When a robot vacuum climbs a sill or its station's ramp, its tail comes down. A small roller there must take the load, so that the body doesn't scrape.

Measured from the roller's axis, which is 12.5 mm above a level floor:
- it turns on a fixed steel pin, 2.5 mm across, between cheeks 10.6 mm apart;
- the cheeks reach 4.5 mm down, and the roller must stand out clearly below them;
- on a level floor it must stay at least 5.5 mm up;
- the chassis is 7.5 mm above;
- in the station it runs on two rails, 1.6 mm wide, with their middles 6 mm apart.

It carries up to 14 N, half the robot's weight, at walking pace or less, among grit and water. Nobody will oil it. Yearly need: 30,000.

A radius of 6.5 mm stands 2 below the cheeks, stays 6 off the floor and clears the chassis by 1. The rim is 9.2 mm wide, enough to span both rails, which measure 7.6 over their outer edges.

Acetal runs dry on steel and takes up little water. The hub is 10 mm long, so 14 N on the 2.5 mm pin is only 0.56 MPa. A bore of 2.7 leaves room for fine grit, and the hub has 0.6 of end play between the cheeks.

A solid roller would sink as it cools, so rim and hub are joined by a web 2 mm thick, with a rim wall that thins from 1.8 beside the web to 1.5 at its edges. The rim is highest in the middle and falls 0.3 to each edge. That lets it leave an injection mould that parts at the middle, and keeps it off its edges when the floor leans by up to 3.7°.

The part in CadQuery (millimetres):

```python
"""Tail roller."""

import cadquery as cq

TAIL_ROLLER_R = 6.5

r = TAIL_ROLLER_R

# A profile of (radius, height) revolved about Z.
result = (
    cq.Workplane("XZ")
    .polyline(
        [
            (1.35, -5),
            (2.8, -5),
            (2.9, -1),
            (r - 1.9, -1),
            (r - 1.8, -4.6),
            (r - 0.3, -4.6),
            (r, 0),
            (r - 0.3, 4.6),
            (r - 1.8, 4.6),
            (r - 1.9, 1),
            (2.9, 1),
            (2.8, 5),
            (1.35, 5),
        ]
    )
    .close()
    .revolve(360, (0, 0, 0), (0, 1, 0))
)
```
